A robot's shin rises out of a round drum and swings from upright to 65 degrees forward about the drum's axis. The slot it swings in is 154 mm wide, and its rear edge lies 50 mm behind the axis. When the shin leans forward, the slot behind it gapes. Close that gap in every position, so that no finger or dropped object gets in.

Measured from the axis: the drum's skin has an inner radius of 110.5 mm, and above the axis the battery behind the leg reaches out to 105 mm. The part can be fixed to a metal brace of the shin, whose back face is 15 mm behind the shin's centre line, 80 mm up from the axis. At that height two 3.8 mm holes, 60 mm apart, run through the brace from back to front; 3.5 mm tapping screws pass through them into the posts of a front shutter, which meets this part at the shin's centre line. The shin's two side plates are 66 mm deep, with outer faces 110 mm apart. 40 a year.

The gap lies on a cylinder about the axis, so the part is a curved shell that slides under the drum's skin. Its outer radius is 109 mm and its wall 2.5 mm. That leaves 1.5 mm to the drum and about 1.5 mm to the battery.

Its length follows from the swing. The slot's rear edge, 50 mm back on a 110.5 mm radius, lies 27 degrees behind upright. With the shin 65 degrees forward, 92 degrees must be covered; the shell spans 95. It is 160 mm wide and so overlaps the slot by 3 mm on each side.

A notch lets the side plates through with 0.5 mm of play. Two hollow posts reach in to the brace, with the screw heads sunk deep inside them.

Shell and long posts in one piece would make an awkward mould, so it is sintered from PA12 powder and painted.

The model, in CadQuery:

```python
"""Rear shutter."""

import math
import cadquery as cq

WALL = 2.5
SHUTTER_R, SHUTTER_X, SHUTTER_ARC = 109, 80, 95  # the shutters close the slot in which the shin swings

PLATE_X = 47
PLATE_T = 8
PLATE_HALF = 33
POST_X = 30
SHIN_BRACES = [(0, 80), (-17, 410)]
BRACE_T = 30


def posts(d, height, lift=0):
    """Screw posts of a rear cover, along y, from the face that they bear on."""
    y, z = SHIN_BRACES[0]
    return (
        cq.Workplane("XZ", origin=(0, y + BRACE_T / 2 + lift, z))
        .pushPoints([(-POST_X, 0), (POST_X, 0)])
        .circle(d / 2)
        .extrude(-height)
    )


arc = math.radians(SHUTTER_ARC)
skin = cq.Workplane("YZ").circle(SHUTTER_R - 1).extrude(SHUTTER_X, both=True)
sector = (
    cq.Workplane("YZ")
    .polyline([(0.2, 0), (200 * math.sin(arc), 200 * math.cos(arc)), (200, 200), (0.2, 200)])
    .close()
    .extrude(SHUTTER_X + 10, both=True)
)
opening = cq.Workplane("XY").box(
    2 * (PLATE_X + PLATE_T + 0.5), 2 * (PLATE_HALF + 0.5), 200, centered=(True, True, False)
)

result = (
    cq.Workplane("YZ")
    .circle(SHUTTER_R)
    .circle(SHUTTER_R - WALL)
    .extrude(SHUTTER_X, both=True)
    .intersect(sector)
    .cut(opening)
    .union(posts(12, 220).intersect(skin))
    .cut(posts(4, 220))
    .cut(posts(7.6, 220, WALL))
)
```
